- A pair of feelers for a toy crab that an eight-year-old builds; ornament only.
- Held by one 2.3 mm screw with a 6.4 mm washer head, on a flat plastic step. The same screw holds the toy's clear shell.
- A wall rises 4.1 mm behind the screw's centre and leans back 4 degrees. Its foot is rounded with a 1.8 mm radius, so the flat ends 2.4 mm behind that centre. The space in front and to both sides is free.
- Nothing may stand more than 52 mm above the step.
- Children will poke and bend it. No bare end may be exposed as a point.
- The child must be able to fit it the right way up without tools other than a screwdriver.
- 100,000 a year.

One length of 0.8 mm stainless wire makes both feelers and their fixing, so there is nothing to join and no coating to wear off.

The middle is an open loop, 2.6 mm inside, that slips round the 2.3 mm screw. Two straight legs of 2.3 mm carry the wire forward, so that the feelers rise in front of the washer. The loop's back stays 2 mm from the wall behind, and 0.3 mm short of the rounding at its foot.

Each feeler is 42 mm long up to its eye, which adds about 5 mm, and leans 34 degrees outward. The tips end about 40 mm above the step, inside the 52 mm allowed. The wire is thin enough to yield to a poke: 1 N across the end of a feeler gives 47 / 0.0503 = 934 MPa at its root, which may leave it bent. It is then bent back by hand.

Each end is curled into an eye 5 mm across, closed to about 0.3 mm, so the cut end doesn't point outward.

CAD program (build123d, mm):

```python
"""Antenna. The origin is on the screw's axis at the wire's mid-height, 0.4 mm above the step; +z is up, and -y is forward, away from the wall."""

from build123d import *

WIRE_D = 0.8
LOOP_R, LOOP_LEG, KNEE_R, EYE_R = 1.7, 2.3, 1.3, 2.1
FEELER_L, FEELER_BEND, FEELER_LEAN = 42, 80, 34


def feeler_moves(side):
    """One half of the antenna from the middle of its loop: (turn about the wire, bend, radius, straight after it)."""
    return [(0, 90, LOOP_R, LOOP_LEG), (-side * (90 + FEELER_LEAN), FEELER_BEND, KNEE_R, FEELER_L), (side * 90, 55, KNEE_R, 0), (180, 150, EYE_R, 0), (0, 175, EYE_R, 0)]


def feeler_path(side):
    """The wire's centre line for one half, and the point, heading and bending side at its end."""
    at, heading, toward, edges = Vector(0, LOOP_R, 0), Vector(side, 0, 0), Vector(0, -1, 0), []
    for turn, angle, radius, straight in feeler_moves(side):
        toward = toward.rotate(Axis((0, 0, 0), heading), turn)
        swing, centre = Axis((0, 0, 0), heading.cross(toward)), at + toward * radius
        points = [centre - toward.rotate(swing, a) * radius for a in (0, angle / 2, angle)]
        edges.append(Edge.make_three_point_arc(*points))
        at, heading, toward = points[-1], heading.rotate(swing, angle), toward.rotate(swing, angle)
        if straight:
            edges.append(Edge.make_line(at, at + heading * straight))
            at += heading * straight
    return edges, at, heading, toward


right, tip, heading, _ = feeler_path(1)
with BuildPart() as antenna:
    with BuildSketch(Plane(tip, z_dir=heading)):
        Circle(WIRE_D / 2)
    sweep(path=Wire([*right, *feeler_path(-1)[0]]))

result = antenna.part
```
